A small gas strut holds the folding toe plate of a hand truck up or down, and this bracket anchors the strut's upper end to an upright. Take the upright's centreline at floor level as datum. The strut's eye turns on a shoulder screw 28 mm behind it and 154 mm up, and the eye's middle plane lies 11.75 mm inboard of the upright's inner face. The screw has a 5 mm shoulder, 6 mm long, and beyond it a 2 mm neck and 6 mm of M4 thread, reaching 8 mm in all. The strut pushes with 110 N. The aluminium upright's inner face is flat for 6 mm either side of the centreline. A cleated belt runs past 48 mm behind the datum and must never be touched. Each truck takes two, so 2,000 a year, outdoors at times.

The bracket carries 110 N at a point 28 mm behind the upright's centreline, about 3 N m, so stiffness and a sound thread matter more than strength.

It is a flat blank of 6061-T6, laser-cut and welded to the upright's flat; nothing needs folding. The plate is 8 mm thick. That takes the screw's neck and all 6 mm of its thread, 1.5 diameters, with nothing standing out behind, and it sets the shoulder so that the eye runs in its plane.

The front edge is 35 mm tall, from 135 to 170 mm up, which gives a long weld. From there the outline tapers to an 8 mm radius round the M4 hole. The rearmost point is 36 mm behind the datum, 12 mm clear of the belt. The hole is drilled and tapped in the blank.

The model, in FreeCAD:

```python
"""Strut bracket, drawn lying flat: x runs backward from the upright's centreline, y up from the floor, z through the plate."""

import math
import FreeCAD as App
import Part
from FreeCAD import Vector


def polar(r, angle, about=(0, 0)):
    return Vector(about[0] + r * math.cos(math.radians(angle)), about[1] + r * math.sin(math.radians(angle)), 0)


def bearing_of(a, b):
    return math.degrees(math.atan2(b[1] - a[1], b[0] - a[0]))


STRUT_TOP = (28, 154)
STRUT_BRACKET_T = 8


def band(circles):
    """The outline of a band laid counterclockwise round circles (x, y, r); a negative r is a hollow, 0 a sharp corner."""
    normals = []
    for a, b in zip(circles, circles[1:] + circles[:1]):
        normals.append(bearing_of(a, b) - math.degrees(math.acos((a[2] - b[2]) / math.dist(a[:2], b[:2]))))
    edges = []
    for k, (x, y, r) in enumerate(circles):
        come, go, after = normals[k - 1], normals[k], circles[(k + 1) % len(circles)]
        if r:
            turn = (go - come) % 360 if r > 0 else -((come - go) % 360)
            edges.append(Part.Arc(*[polar(r, come + turn * part, (x, y)) for part in (0, 0.5, 1)]).toShape())
        edges.append(Part.LineSegment(polar(r, go, (x, y)), polar(after[2], go, after[:2])).toShape())
    return Part.Face(Part.Wire(edges))


def strut_bracket_outline():
    return band([(-3, 167, 3), (-3, 138, 3), (17, 138, 3), (*STRUT_TOP, 8), (14, 166, 4)])


bracket = strut_bracket_outline().extrude(Vector(0, 0, STRUT_BRACKET_T))
bracket = bracket.cut(Part.makeCylinder(2, STRUT_BRACKET_T + 2, Vector(*STRUT_TOP, -1)))  # M4

result = bracket
Part.show(result)
```
